Air enters a solvent bottle through this self-extinguishing housing, screwed by hand into a 1/4-28 UNF port in a PTFE cap: threaded to 14.6 mm below the mouth, then a cone of 30° to the axis from 5.5 mm at 16 mm depth to a 3.3 mm hole. Tube fittings 6.4 mm high stand 19 mm away and need finger room. It holds a duckbill valve (flange 6.1 x 2 mm, plug 5 x 1.6 mm, barrel 3.8 mm wide and 7 mm long below the flange), a retainer with a 9.2 mm pilot, 1.5 mm thick, a 15 mm filter disc, and a lid with a 16.8 mm pilot whose rim is 1.8 mm deep. Air flow is up to 300 ml/min with solvent vapour below the valve; 5,000 a year.

V0 polypropylene meets the fire demand and can be moulded and welded.

- **Stem:** no more than 7.9 mm across up to 17.5 mm, so the wide head starts above the fingers.
- **Seal:** the nose has the port's own 30° angle and beds in its cone. The shoulder stays 0.3 mm clear, so it can be tightened further.
- **Duckbill:** its 5 mm plug presses into a 4.7 mm throat. Ledge and retainer seat are 1.6 mm apart, squeezing the 2 mm flange by 20%. The lips have nearly 0.4 mm of room all round.
- **Filter:** a ring-shaped stand, 10.4 mm inside, carries the disc, and the 15 mm cup bore centres it.
- **Head:** 20 mm across, with six grip recesses.
- **Air way:** about 2.0 mm at the tip. At 5 ml/s that is 1.6 m/s.

Every inside step widens upward, so one mould core forms it all.

CAD program (FreeCAD, mm):

```python
"""Valve body."""

import FreeCAD as App
import Part
from FreeCAD import Vector
from math import radians, sin, tan

DRAFT = tan(radians(1))
BORE_DRAFT = tan(radians(0.6))
COLLAR_R = 27.3
GRIPS, GRIP_ANGLE = 6, 38  # evenly spaced
UNF_D = 6.35
TAP_DRILL = 5.5
AIR_SCREW = 13.2
RUN_OUT = 1.4
CONE_ANGLE = 30
THREAD_LEAD, NOSE_D, NOSE_TIP_D, NOSE_ANGLE = 0.5, 5.2, 3.8, 20
AIR_TIP_D, STEM_Z = 3.4, 0.3  # its nose beds in the whole cone and seals; the shoulder stays clear of the cap
STEM_R, STEM_TOP_R, STEM_H = 3.6, 3.95, 18.5
CUP_R, CUP_Z, FLARE_Z = 9.2, 22.3, 28.3
RIM_R, RIM_TOP_R, RIM_Z, RIM_EDGE_Z, VALVE_H = 10, 8.9, 29.7, 31.5, 32.5
CUP_GRIP_R, CUP_GRIP_Z, CUP_SHORT_GRIP_Z = 8.6, 27.5, 23.8
STEM_BORE_R, THROAT_R, THROAT_L, LEDGE_R, LEDGE_Z = 1.2, 2.35, 9, 3.6, 19.8
RETAINER_SEAT_R = 4.7
RETAINER_T = 1.5
RETAINER_Z = 21.4
STAND_R, STAND_T, STAND_Z, CUP_BORE_R, LID_SEAT_R, LID_Z = 5.2, 1, 29.7, 7.5, 8.5, 30.7


def turned(*outline, arc=360):
    """A solid of revolution about Z from corners (r, z) or (r, z, fillet); part of a turn is centred on +X."""
    points = [Vector(corner[0], 0, corner[1]) for corner in outline]
    corners = []  # each a single point, or the start, middle and end of its fillet
    for i, corner in enumerate(outline):
        point = points[i]
        if len(corner) == 3:
            radius = corner[2]
            back = (points[i - 1] - point).normalize()
            ahead = (points[(i + 1) % len(points)] - point).normalize()
            half = back.getAngle(ahead) / 2
            inward = (back + ahead).normalize()
            corners.append([point + back * (radius / tan(half)),
                            point + inward * (radius / sin(half) - radius),
                            point + ahead * (radius / tan(half))])
        else:
            corners.append([point])
    edges = []
    for i, corner in enumerate(corners):
        edges.append(Part.LineSegment(corners[i - 1][-1], corner[0]).toShape())
        if len(corner) == 3:
            edges.append(Part.Arc(*corner).toShape())
    section = Part.Face(Part.Wire(edges)).rotated(Vector(0, 0, 0), Vector(0, 0, 1), -arc / 2)
    return section.revolve(Vector(0, 0, 0), Vector(0, 0, 1), arc)


def grip_recess(outline, z_shut, z_open):
    """One recess between two grip ribs, on +X; its flanks part toward the open end, for draft."""
    reach = 2 * COLLAR_R
    sections = []
    for z, back in ((z_shut, 0), (z_open, 2 * DRAFT * abs(z_open - z_shut))):
        half = (reach + back) * tan(radians(GRIP_ANGLE / 2))
        apex = Vector(-back, 0, z)
        sections.append(Part.makePolygon([apex, Vector(reach, -half, z), Vector(reach, half, z), apex]))
    return Part.makeLoft(sections, True).common(turned(*outline, arc=180))


def cone_depth(screw, d):
    """How deep the cone has narrowed to diameter d, in a port whose screw goes in so far."""
    return screw + 2 * RUN_OUT + (TAP_DRILL - d) / 2 / tan(radians(CONE_ANGLE))


def screw_end(screw, tip_d=NOSE_TIP_D, angle=NOSE_ANGLE):
    """(radius, z) corners from the tip of a nose that sits in its port's cone to the start of the thread."""
    tip = -cone_depth(screw, tip_d)
    return [(tip_d / 2, tip), (NOSE_D / 2, tip + (NOSE_D - tip_d) / 2 / tan(radians(angle))),
            (UNF_D / 2 - THREAD_LEAD, -screw - THREAD_LEAD), (UNF_D / 2, -screw)]


floor_z, seat_z, tip = CUP_Z + 0.7, RETAINER_Z + RETAINER_T, -cone_depth(AIR_SCREW, AIR_TIP_D)
lean = BORE_DRAFT * (STAND_Z - RETAINER_Z)
outside = [*screw_end(AIR_SCREW, AIR_TIP_D, CONE_ANGLE), (UNF_D / 2, STEM_Z),
           (STEM_R, STEM_Z), (STEM_TOP_R, STEM_H, 1.5), (CUP_R, CUP_Z), (CUP_R + DRAFT * (FLARE_Z - CUP_Z), FLARE_Z),
           (RIM_R - DRAFT * (RIM_EDGE_Z - RIM_Z), RIM_Z), (RIM_R, RIM_EDGE_Z), (RIM_TOP_R, VALVE_H)]
# Lid seat, the stand that carries the filter, the retainer's seat, the duckbill's ledge and the stem's bore
inside = [(LID_SEAT_R + DRAFT * (VALVE_H - LID_Z), VALVE_H), (LID_SEAT_R, LID_Z), (CUP_BORE_R + lean, LID_Z),
          (CUP_BORE_R, floor_z, 0.5), (STAND_R + STAND_T + lean, floor_z, 0.5), (STAND_R + STAND_T, STAND_Z),
          (STAND_R, STAND_Z), (STAND_R - lean, seat_z), (RETAINER_SEAT_R + DRAFT * RETAINER_T, seat_z),
          (RETAINER_SEAT_R, RETAINER_Z), (LEDGE_R, RETAINER_Z), (LEDGE_R, LEDGE_Z),
          (THROAT_R, LEDGE_Z), (THROAT_R - BORE_DRAFT * THROAT_L, LEDGE_Z - THROAT_L),
          (STEM_BORE_R, 0), (STEM_BORE_R + BORE_DRAFT * tip, tip)]
body = turned(*outside, *inside)
for i, z in enumerate([CUP_SHORT_GRIP_Z] + [CUP_GRIP_Z] * (GRIPS - 1)):
    outline = [(CUP_GRIP_R, STEM_H), (RIM_R, STEM_H), (RIM_R, z + 1), (CUP_GRIP_R + DRAFT * (z - STEM_H), z)]
    recess = grip_recess(outline, RIM_Z, STEM_H)
    body = body.cut(recess.rotated(Vector(0, 0, 0), Vector(0, 0, 1), i * 360 / GRIPS))

result = body
Part.show(result)
```
